A sheet loader's column is a welded box, and this piece closes it on the left and on the right. It stands on the base plate and reaches up to the head plate, 2,830 mm higher. The front and rear plates are 390 mm wide and 5 mm thick, with their outer faces 300 mm apart. Seven diaphragms inside bring in the guides' forces. At worst the column bends with 18 kN m fore and aft and 12 kN m sideways at once. A sheet-metal guard is held by M5 screws 35 mm behind the front face, at 620, 1,165, 1,710, 2,255 and 2,800 mm above the base plate. The shop's press brake folds up to 2.5 m. The hall is dusty, and 120 pieces are needed a year.

At 2,830 mm the column is longer than the press brake, so a folded box is out and each side is a flat plate welded to its neighbours. I laser cut it from 5 mm S355, 300 mm wide, so that its edges lie flush with the front and rear plates' outer faces. With those plates the box has 716 cm³ fore and aft and 832 cm³ sideways. The two moments add up at a corner to 18,000/716 + 12,000/832, about 40 MPa. The diaphragms keep such a thin wall from buckling or folding in where the guides push.

Five M5 threads along the front edge take the guard. They are tapped straight into the plate, which gives 5 mm of thread, enough for a light cover. A 60 x 10 mm slot lies 565 mm above the lower edge.

The model, in build123d:

```python
"""Column side, drawn flat: x runs back from the column's front face, y up from the base plate's top.

In the constants, Z is a height above the floor and Y a distance behind the loader's swing axis, which stands 340 ahead of the front face.
"""

from build123d import *

BASE_T = 20
COLUMN_D = 300
COLUMN_WALL = 5
BOX_Y = 340
HEAD_Z = 2850
COLUMN_H = HEAD_Z - BASE_T
GUARD_SCREW_Y = 375
GUARD_SCREW_ZS = [640 + 545 * k for k in range(5)]
FOOT_SLOT, FOOT_SLOT_YS, FOOT_SLOT_Z = (60, 10), (315, 475), 585  # in guard and column


def holes(d, points):
    """Round holes in the sketch that is open."""
    with Locations(*points):
        Circle(d / 2, mode=Mode.SUBTRACT)


with BuildPart() as part:
    with BuildSketch():
        Rectangle(COLUMN_D, COLUMN_H, align=Align.MIN)
        holes(5, [(GUARD_SCREW_Y - BOX_Y, z - BASE_T) for z in GUARD_SCREW_ZS])
        with Locations((FOOT_SLOT_YS[1] - BOX_Y, FOOT_SLOT_Z - BASE_T)):
            SlotOverall(*FOOT_SLOT, mode=Mode.SUBTRACT)
    extrude(amount=COLUMN_WALL)

result = part.part
```
